This rail carries the right half of a 260 L tank on a tractor-mounted sprayer, and rests on the ground when unhitched. Lengths run from the tank's middle, forward positive; heights from the ground; widths outward from the rail's inner face.

- Tank foot: 100 wide, 512 long, centred 58 out, seated at height 104.
- Its hold-downs: M10 at 58 out, ±246.5; M8 at 26 and 90 out, ±283.
- Side bolts (length, height), with square necks:
  - M10 to hitch leg: (329, 27), (334, 77), turned 6°
  - M10 to brace: (60, 27), (60, 77)
  - M8 to rear member: (-268, 28), (-288, 81), turned 21°
  - M6 to canister: (-113, 52), (218, 52)
- Load: 2.7 kN down on the foot, bumps included.
- Outdoors, with farm chemicals; 1,200 a year.

One folded sheet can be seat, side plate and ground foot together, so I use 4 mm S235, laser-cut, folded twice and powder-coated. The web is 104 mm high, which puts the top flange at the tank's seat. That flange reaches 113 mm out, 5 mm past the tank's foot.

The foot's middle lies 50 mm beyond the bend. 2.7 kN × 50 mm over 512 mm of 4 mm sheet (1,365 mm³) gives 99 MPa, well under 235. The lower flange is 36 mm wide, to rest on the ground without digging in on its edge.

The rail runs from -312 to 352 mm, which takes in the rear member's bolts and the hitch leg's. Side holes are square, 1 mm over the bolt size, so the necks can't turn. The M10 hold-downs get round 11 mm holes. The flanges' outer corners are rounded to 12 mm. The web has one more M8 hole near the rear, and the lower flange two 6 mm holes.

CAD program (FreeCAD, mm):

```python
"""Right channel."""

import math

import FreeCAD as App
import Part
from FreeCAD import Vector

FOOT_X = 255
SHEET = 4
WEB_X, CHANNEL_H, CHANNEL_TOP, CHANNEL_FOOT, CHANNEL_Y = 197, 104, 113, 36, (-312, 352)
CLAMP_PITCH = 64
CLAMP_BOLT_Y = 283
TANK_BOLT_Y = 246.5
CROSS_Y = -238
CROSS_Z = 18
CROSS_LEAN = 21
CANISTER_Y = (-95, 200)
CANISTER_Z = 52
LEG_Y = 326
LEAN = 6
LEG_HOLES = (27, 77, 145, 205)
HITCH = (LEG_Y, 0, -LEAN)
CROSS = (CROSS_Y, CROSS_Z, CROSS_LEAN)
X, Y, Z = Vector(1, 0, 0), Vector(0, 1, 0), Vector(0, 0, 1)


def yz(frame, y, z):
    """A point of a leaning frame, seen from the side."""
    y0, z0, lean = frame
    c, s = math.cos(math.radians(lean)), math.sin(math.radians(lean))
    return y0 + y * c - z * s, z0 + y * s + z * c


# Each spot on the web is (y, z, turn).
LEG_SPOTS = [(*yz(HITCH, 0, z), -LEAN) for z in LEG_HOLES[:2]]
BRACE_SPOTS = [(60, z, 0) for z in LEG_HOLES[:2]]
CROSS_SPOTS = [(*yz(CROSS, -24, z), CROSS_LEAN) for z in (20, 77)]
CANISTER_SPOTS = [(CANISTER_Y[0] - 18, CANISTER_Z, 0), (CANISTER_Y[1] + 18, CANISTER_Z, 0)]


def edges_along(shape, axis):
    """The straight edges of a shape that run along an axis."""
    return [
        e for e in shape.Edges
        if isinstance(e.Curve, Part.Line) and abs(e.Curve.Direction.dot(axis)) > 0.999
    ]


def square(d, y, z, turn):
    """A hole through the web that keeps a carriage bolt from turning."""
    side = d + 1
    hole = Part.makeBox(SHEET, side, side, Vector(0, -side / 2, -side / 2))
    hole = hole.makeFillet(1, edges_along(hole, X))
    hole.rotate(Vector(0, 0, 0), X, turn)
    hole.translate(Vector(0, y, z))
    return hole


t, (rear, front) = SHEET, CHANNEL_Y
profile = Part.makePolygon([
    Vector(x, rear, z)
    for x, z in (
        (0, 0),
        (CHANNEL_FOOT, 0),
        (CHANNEL_FOOT, t),
        (t, t),
        (t, CHANNEL_H - t),
        (CHANNEL_TOP, CHANNEL_H - t),
        (CHANNEL_TOP, CHANNEL_H),
        (0, CHANNEL_H),
        (0, 0),
    )
])
channel = Part.Face(profile).extrude(Vector(0, front - rear, 0))
# The bends, inside and outside
for x, radius in ((t, t), (0, 2 * t)):
    bends = [e for e in edges_along(channel, Y) if abs(e.CenterOfMass.x - x) < 1e-4]
    channel = channel.makeFillet(radius, bends)
# The free corners of the flanges
corners = [e for e in edges_along(channel, Z) if e.CenterOfMass.x > 2 * t]
channel = channel.makeFillet(12, corners)

# Holes in the web
web_holes = [
    square(d, *spot)
    for d, spots in (
        (10, LEG_SPOTS + BRACE_SPOTS),
        (8, CROSS_SPOTS + [(rear + 21, LEG_HOLES[0], 0)]),
        (6, CANISTER_SPOTS),
    )
    for spot in spots
]

# Holes in the top flange
top_x, top_z = FOOT_X - WEB_X, CHANNEL_H - t
clamp_holes = []
for x in (top_x - CLAMP_PITCH / 2, top_x + CLAMP_PITCH / 2):
    for y in (-CLAMP_BOLT_Y, CLAMP_BOLT_Y):
        side = 8 + 1
        hole = Part.makeBox(side, side, t, Vector(x - side / 2, y - side / 2, top_z))
        clamp_holes.append(hole.makeFillet(1, edges_along(hole, Z)))
tank_holes = [
    Part.makeCylinder(5.5, t, Vector(top_x, y, top_z)) for y in (-TANK_BOLT_Y, TANK_BOLT_Y)
]

# Holes in the foot flange
foot_holes = [
    Part.makeCylinder(6 / 2, t, Vector(CHANNEL_FOOT - 14, y, 0)) for y in (rear + 14, front - 14)
]

result = channel.cut(web_holes + clamp_holes + tank_holes + foot_holes)
Part.show(result)
```
